A turntable's slewing ring is bolted to a steel deck, 880 x 670 x 20 mm, and tries to bend it with 3.8 kN m. Two of these parts stiffen the deck from below, across its 670 mm width. One of them also guides the cables.

- Datum: middle of the deck's underside. Side plates stand at ±335.
- Cables pass at -200 and +250 across, 75 mm below the deck, in grommets made for a 40 mm hole in 8 mm plate.
- A strain-relief clamp bridges each grommet, on two M5 screws 62 mm apart.
- Both pieces should be identical.
- Joined to deck and sides by welding; 240 a year.

What matters here is depth. A plate 8 thick and 110 deep has a second moment of 8 x 110³/12 = 887,000 mm⁴. Two of them give three times the deck's own 587,000, even before the welds make rib and deck work as one.

The grommets fix the 8 mm thickness. The cable level sets the least depth: a 40 hole centred 75 down ends at 95, and 110 leaves a 15 mm strip of steel below it.

The rib is laser-cut from S235, 670 long to meet both side plates, with the M5 threads tapped straight into it. The rib without cables has the same holes, which saves keeping two nearly equal pieces apart.

CAD program (CadQuery, mm):

```python
"""Cradle rib. Its top edge lies on y = 0; x runs against the brief's direction across, so the cables at -200 and +250 pass at x = 200 and -250."""

import cadquery as cq

RIB_T = 8
GROMMET_D = 40
CLAMP_HOLES = [(-31, 0), (31, 0)]
CRADLE_HALF_W = 350
CRADLE_TOP = 1215
SIDE_T = 15
DECK_T = 20
CRADLE_RIB_H = 110
DECK_HALF_W = CRADLE_HALF_W - SIDE_T
DECK_Z = CRADLE_TOP - DECK_T
CRADLE_CABLE_Y, CRADLE_CABLE_Z = (-200, 250), 1120

CRADLE_RIB_THREADS = [(x - at, y + CRADLE_CABLE_Z - DECK_Z) for at in CRADLE_CABLE_Y for x, y in CLAMP_HOLES]

rib = (
    cq.Workplane("XY")
    .moveTo(0, -CRADLE_RIB_H / 2)
    .rect(2 * DECK_HALF_W, CRADLE_RIB_H)
    .extrude(RIB_T)
    .faces(">Z")
    .workplane(origin=(0, 0, RIB_T))
    .pushPoints([(-y, CRADLE_CABLE_Z - DECK_Z) for y in CRADLE_CABLE_Y])
    .hole(GROMMET_D)
    .pushPoints(CRADLE_RIB_THREADS)
    .hole(5)
)

result = rib
```
